The robot's tyres are too stiff to lever over a rim, so the wheel comes in two halves that clamp the tyre between them. This is the half towards the robot.

Measure from the tyre's middle plane, inboard positive.
- **Other half:** meets this one flat at -4 mm.
- **Tyre:** 120 × 38 mm. Its bead has a 90 mm bore and is 26 mm wide; beyond that its sides flare at about 45 degrees to 98 mm.
- **Hub:** a 16 mm barrel through the middle. Its 34 mm flange presses on this half's inboard side, with four M3 threads on a 26 mm circle. The screws come from outboard.
- **Motor housing:** stands inside the wheel, up to 35 mm in radius, and reaches to +7 mm.

The motor drives with up to 5.5 N m, and a kerb can push with 250 N. The tyre mustn't creep round. Wet paths; 40 halves a year.

The motor housing needs the inside of the wheel, so this half is a dish: a thin web at the meeting plane and a deep rim round it. The rim's inside is 40 mm in radius, 5 mm clear of the housing.

I print it in PETG on its web, dish up, so it needs no support. The web is 2.5 mm thick, with six ribs outside the hub's flange. If the four screws took all 5.5 N m on this web, each would press with 106 N on 3 × 2.5 mm, or 14 MPa. In use, clamping friction and the other half share it.

The tyre's seat is 92 mm across, 2 % over the bead's bore, so the bead is stretched tight. A 45 degree flank up to 98 mm then squeezes its side. The stretched bead is still 26 mm wide at 92 mm across, so flanks 27 mm apart there wouldn't reach it. This half's flank starts at +12 mm, and I ask the other half's designer to start that one at -12 mm, 8 mm from the meeting plane. That puts the flanks 24 mm apart and squeezes the bead by nearly 1 mm a side. Eighteen small teeth on the seat bite into the rubber against creep. The 16.2 mm bore centres the half on the hub.

CAD program (CadQuery, mm):

```python
"""Inner wheel half. z = 0 is the plane where the halves meet, at -4 mm from the tyre's middle plane; z points inboard."""

import math

import cadquery as cq

web_shift = 4
bead_r = 46
bead_z = 12  # from the tyre's middle plane to the flank, which squeezes the 26 wide bead
rim_r = 49
rim_face = 19.5
dish_r = 40
web_t = 2.5
boss_r = 22
wheel_ribs = 6
wheel_bolt_r = 13
bead_teeth, bead_tooth = 18, 1.2  # they key the tyre to the wheel
hub_d = 16
clearance_d = {2.2: 2.6, 2.9: 3.4, 3: 3.4, 4: 4.5, 5: 5.5}


def turned(points):
    """Revolves (radius, z) points about the z axis."""
    return cq.Workplane("XZ").polyline(points).close().revolve(360, (0, 0, 0), (0, 1, 0))


def wheel_half(hub_profile, shift):
    """One half of a wheel; the halves meet web to web and clamp the tyre's bead."""
    bore, bead, face, step = hub_d / 2 + 0.1, bead_z + shift, rim_face + shift, 6
    body = turned([(bore + 0.4, 0), (bead_r - 0.6, 0), (bead_r, 0.6), (bead_r, bead), (rim_r, bead + rim_r - bead_r), (rim_r, face - 1),
                   (rim_r - 1, face), (dish_r + 1, face), (dish_r, face - 1), (dish_r, step), (dish_r - 1.5, step), (dish_r - 1.5, web_t),
                   *hub_profile, (bore, 0.4)])
    ribs = (
        cq.Workplane("XY")
        .polarArray(30, 0, 360, wheel_ribs)
        .rect(2 * (30 - boss_r) + 4, 2)
        .extrude(step - 0.5)
    )
    teeth = (
        cq.Workplane("XY")
        .polarArray(bead_r, 0, 360, bead_teeth)
        .polygon(4, bead_tooth * math.sqrt(2))
        .extrude(bead)
    )
    return body.union(ribs).union(teeth)


bore = hub_d / 2 + 0.1
half = wheel_half([(bore + 0.6, web_t), (bore, web_t - 0.6)], web_shift)
wheel_holes = (
    cq.Workplane("XY")
    .polarArray(wheel_bolt_r, 0, 360, 4)
    .circle(clearance_d[3] / 2)
    .extrude(web_t)
)

result = half.cut(wheel_holes)
```
